A 13 kg robotic mower is carried by a grip at its tail, under the edge of its shell. Datum: the middle of four bosses on the chassis's rear wall, in the plane of their ends; x sideways, y up, z to the rear.

- The bosses are 8 mm across, at x = ±73, y = ±5, each with a 3.1 mm hole 10 deep.
- The chassis wall lies at z = -9.5 or a little further forward.
- A gloved hand needs 22 mm between grip and wall, and 110 mm of width.
- The shell moves above and behind: stay below y = 15 and ahead of z = 45.
- Load: 250 N at the middle of the grip, upward or to the rear.
- Outdoors, often wet.
- 20,000 a year.

The pull to the rear decides the material. As a beam 146 mm between its arms, the bar sees about 64 MPa, so I mould it in glass-filled polyamide.

The bar is 25 mm high and 9 deep. Its front face lies at z = 16, which leaves 25.5 mm for fingers and 129 between the arms. Two long recesses from the rear leave a smooth 3.5 mm front wall and three ribs, so no thick section sinks.

Each arm is hollow from both ends, with a 3.5 mm web between that seats on the bosses. Two 3.9 x 13 thread-forming screws per arm go in from the rear, with their heads down in the well. The front skirt surrounds the bosses and ends 0.3 mm short of the wall. All hollows open along z, so a two-plate mould without slides is enough. Outside the arms the bar runs on as a thin wing, bent forward.

The model, in build123d:

```python
"""Handle. Its origin lies on the chassis's bosses, and z points to the rear. The screws sit in wells in its arms.
The constants from PLAN to HANDLE_SEAT are measured on the whole mower, where y points to the rear and z up."""

import math
from build123d import *

CASE = 3.5
THIN = 2.4
DRAFT = math.tan(math.radians(1))
CLEAR = 4.4
PLAN = [(42, -410, 30), (92, -378, 20), (120, -378, 25), (158, -320, 40), (158, -262, 30), (128, -205, 40), (128, -170, 40), (158, -110, 30), (158, 111, 48)]
RIM = 160
TUB_DRAFT = math.tan(math.radians(1.5))
HANDLE_Z, HANDLE_Y, HANDLE_PLATE, HANDLE_WING, ARM_X, ARM_W = (77, 102), (135, 144), 4, (121, 136, 132), 73, 17  # the wing bends at the first x, and ends at x, y
HANDLE_SEAT, HANDLE_PITCH = 119, 10  # the mower's y at the ends of the bosses that the arms are screwed to, and the screws' pitch
UP, DOWN = Vector(0, 0, 1), Vector(0, 0, -1)


def pairs(points):
    """Each point, and its mirror image across x = 0."""
    return [(side * p[0], *p[1:]) for p in points for side in (1, -1)]


def fours(half, at=(0, 0)):
    return [(at[0] + i * half[0], at[1] + j * half[1]) for i in (1, -1) for j in (1, -1)]


def whole(half):
    """The corners of a symmetric outline, from those of its half at positive x."""
    return [*half, *((-x, *rest) for x, *rest in half[::-1] if x)]


def oblong(size, radius, at=(0, 0)):
    return [(at[0] + i * size[0] / 2, at[1] + j * size[1] / 2, radius) for i, j in ((1, -1), (1, 1), (-1, 1), (-1, -1))]


def outline(corners, grow=0, z=0):
    """A wire through counter-clockwise corners (x, y, radius), grown outward."""
    spots, bends = [Vector(c[0], c[1], z) for c in corners], []
    for k, spot in enumerate(spots):
        a, b = (spot - spots[k - 1]).normalized(), (spots[(k + 1) % len(spots)] - spot).normalized()
        turn, out = math.atan2(a.cross(b).Z, a.dot(b)), (a + b).normalized().cross(UP)
        spot, side = spot + out * (grow / math.cos(turn / 2)), math.copysign(1, turn)
        radius = max(corners[k][2] + side * grow, 0.3) if corners[k][2] else 0
        reach = radius * math.tan(abs(turn) / 2)
        bends.append((spot - a * reach, spot - out * (side * radius * (1 / math.cos(turn / 2) - 1)), spot + b * reach, radius))
    edges = []
    for k, (start, middle, end, radius) in enumerate(bends):
        edges += [Edge.make_line(bends[k - 1][2], start)] + ([Edge.make_three_point_arc(start, middle, end)] if radius else [])
    return Wire(edges)


def prism(corners, root, tip, grow=0, draft=DRAFT):
    """An outline drawn from height root to height tip, narrowing by its draft."""
    return Solid.make_loft([outline(corners, grow, root), outline(corners, grow - draft * abs(tip - root), tip)], ruled=True)


def boss(at, root, tip, d, draft=DRAFT):
    """A round boss or cored hole, d across at its tip and wider at its root."""
    plane = Plane((at[0], at[1], root), x_dir=(1, 0, 0), z_dir=UP if tip > root else DOWN)
    length = abs(tip - root)
    return Solid.make_cone(d / 2 + draft * length, d / 2, length, plane) if draft else Solid.make_cylinder(d / 2, length, plane)


def bore(at, z0, z1, d):
    return boss(at, z0, z1, d, 0)


HANDLE_SCREWS, TAIL_WALL = fours((ARM_X, HANDLE_PITCH / 2)), PLAN[-1][1] - TUB_DRAFT * (RIM - HANDLE_Z[1]) - HANDLE_SEAT

high, (near, far), (bend, end, tip) = HANDLE_Z[1] - HANDLE_Z[0], (y - HANDLE_SEAT for y in HANDLE_Y), HANDLE_WING
arms, lean, root, back = [oblong((ARM_W, high), 3, p) for p in pairs([(ARM_X, 0)])], 0.6 * DRAFT, TAIL_WALL + 0.3, far - HANDLE_PLATE
plan = [(ARM_X, near, 0), (ARM_X, back, 0), (bend - 1.4, back, 4), (end - 2.4, tip - HANDLE_SEAT - 3, 0), (end, tip - HANDLE_SEAT, 0), (bend, far, 8)]
with BuildPart() as handle:
    extrude(Face(Plane.XZ * outline(whole(plan))), high, both=True)
    add(prism(oblong((2 * end + 2, high), 0), far, 0, 0, lean), mode=Mode.INTERSECT)
    add([prism(arm, far, root, 0, lean) for arm in arms])
    add([prism(oblong((2 * ARM_X - ARM_W - 2, 8.3), 2, (0, y)), far + 1, near + CASE) for y in (5.5, -5.5)]
        + [room for arm in arms for room in (prism(arm, far + 1, CASE, -THIN, lean), prism(arm, root - 1, 0, -THIN - 0.3, lean))], mode=Mode.SUBTRACT)
    add([bore(p, -1, CASE + 1, CLEAR) for p in HANDLE_SCREWS], mode=Mode.SUBTRACT)

result = handle.part
```
